Every control surface on a drone turns on two short pins, one at each end. To take a surface off on site, the user pushes both pins back into it. In mm:

- The pin sits in a 3.1 bore in the surface, 23 deep.
- It turns in a polymer bush of 3.05 bore, in a rib 3 thick whose near face is 2.5 from the surface's end. The surface floats 1.75 either way along the hinge.
- A 2.2 screw crosses beside the pin, its centre 2 from the hinge axis and 9 inside the surface's end. It must hold the pin endwise.
- With the screw out, the whole pin must disappear into the surface.
- Load: 65 N across the pin, with the servo stalled.
- Outdoors, never oiled.
- Eight per aircraft: 800 a year.

Ground 304 bar 3 mm in diameter already has the fit and finish that the bush wants, and it needs no oil or plating. Only the ends and a neck are machined, on a lathe.

The length is 21 mm, of which 8.5 stand out of the surface. That reaches through the rib with 1.25 mm to spare when the surface has floated right away. Pushed home, all 21 fit in the 23 mm bore.

The worst lever, from the surface's end to the middle of the rib, is 5.75 mm. So 65 N bends the pin with 374 N mm, or 141 MPa, against a yield of at least 205.

The screw reaches to 0.9 mm from the axis. A neck 1.7 mm in diameter and 2.6 wide just passes it, and the full pin can't, so the screw locks it. Nearly 8 mm of full-diameter shank lies in the bore ahead of the neck, but that alone doesn't keep the bending off the neck. The pin is 0.1 mm loose in its bore, so it tilts under load. With a full 3 mm end it would bear at the bore's mouth and at that inner end, 12.2 mm in. The end would take 374 / 12.2 = 30.7 N, and bend the neck with 30.7 x 4.5 = 138 N mm, or 286 MPa: 40% over the yield of 205. So the 2.2 mm beyond the neck are turned down to 2.7 mm in diameter. The shank then bears just ahead of the neck or, when the load tilts the pin towards the screw, the neck leans on the screw, 9 mm in. That bends the neck with 374 / 9 x 1.3 = 54 N mm at most, or 112 MPa. Either way the end hangs free, and the screw still catches it by 0.45 mm. Small chamfers at both ends help it into the bush.

The model, in CadQuery:

```python
"""Hinge pin, along z from its outer end; the surface's end is at z = 8.5."""

import cadquery as cq

HINGE_PIN_D = 3
HINGE_PIN_L = 21
PIN_NECK_D = 1.7
PIN_NECK_W = 2.6
PIN_NECK_AT = 17.5
PIN_END_D = 2.7                   # beyond the neck, so that the end hangs free in the bore when the pin tilts


def dowel(diameter, length, lead=0.3):
    return cq.Workplane("XY").circle(diameter / 2).extrude(length).faces("<Z or >Z").edges().chamfer(lead)


neck = (
    cq.Workplane("XY", origin=(0, 0, PIN_NECK_AT))
    .circle(HINGE_PIN_D)
    .circle(PIN_NECK_D / 2)
    .extrude(PIN_NECK_W / 2, both=True)
)
end = (
    cq.Workplane("XY", origin=(0, 0, PIN_NECK_AT))
    .circle(HINGE_PIN_D)
    .circle(PIN_END_D / 2)
    .extrude(HINGE_PIN_L - PIN_NECK_AT)
)

result = dowel(HINGE_PIN_D, HINGE_PIN_L).cut(neck).cut(end)
```
